Four instruments stand in a row on top of a submersible's fin. They need a common base on the fin's head beam, whose top is flat, 120 mm wide and made of 316 stainless.

Distances run aft from the first instrument's axis:

- Underwater telephone at 0, 7 kg, 236 mm across, M8 screws 95 fore and aft of its axis.
- Transponder at 261, 5 kg, screws at ±85.
- Aerial at 431, 1 kg, screws at ±36.
- Strobe at 616, 3 kg, screws at ±74.
- The beam begins only at 236, so the telephone hangs ahead of it.
- M8 screws reach 10 mm below the instruments' feet.
- A cable in a 20 mm sleeve drops from each instrument's centre.
- The fin's skins are 132 mm apart outside, and the base should not overhang them.
- Wave slap of 10 kPa from above; lifting at 2 g.

Two a year.

The overhang under the telephone decides the thickness. Over the free length a slap brings about 0.6 kN at 0.2 m, and the telephone at 2 g adds 32 N m, so some 150 N m in all. A strip 130 × 12 mm has 130 × 12² / 6 = 3120 mm³, which gives 48 MPa. At 6 mm it would be about 190 MPa, near the yield of 316. The screws also want 10 mm of thread, and 12 mm gives it.

So it is a single flat plate, 860 × 130 × 12 mm, cut from 316, welded to the beam and painted. It starts 114 mm ahead of the telephone's axis and ends 130 mm behind the strobe's, so every screw has metal round it. The width stays 1 mm inside the skins on each side.

Eight holes are tapped M8 along the centre line, because nuts could not be reached inside the fin. Four plain 20 mm holes take the cable sleeves. The corners are rounded to 20 mm, so that lines don't snag.

The model, in CadQuery:

```python
"""Mast plate. It lies on the beam's top at z = 0; x runs to starboard and y forward, with the telephone's axis at y = -2484."""

import cadquery as cq

FIN_HALF = 66
MAST_PLATE = (-2370, -3230)
MAST_THICK = 12
MASTS = {"telephone": (-2484, 95), "transponder": (-2745, 85), "aerial": (-2915, 36), "strobe": (-3100, 74)}  # station, screws from it


def mast_screws(name):
    y, out = MASTS[name]
    return [(0, y + out), (0, y - out)]


plate = (
    cq.Workplane("XY")
    .moveTo(0, sum(MAST_PLATE) / 2)
    .rect(2 * (FIN_HALF - 1), MAST_PLATE[0] - MAST_PLATE[1])
    .extrude(MAST_THICK)
    .edges("|Z")
    .fillet(20)
    .faces(">Z")
    .workplane(origin=(0, 0, 0))
    .pushPoints([spot for name in MASTS for spot in mast_screws(name)])
    .hole(8)
    .pushPoints([(0, y) for y, _ in MASTS.values()])
    .hole(20)
)

result = plate
```
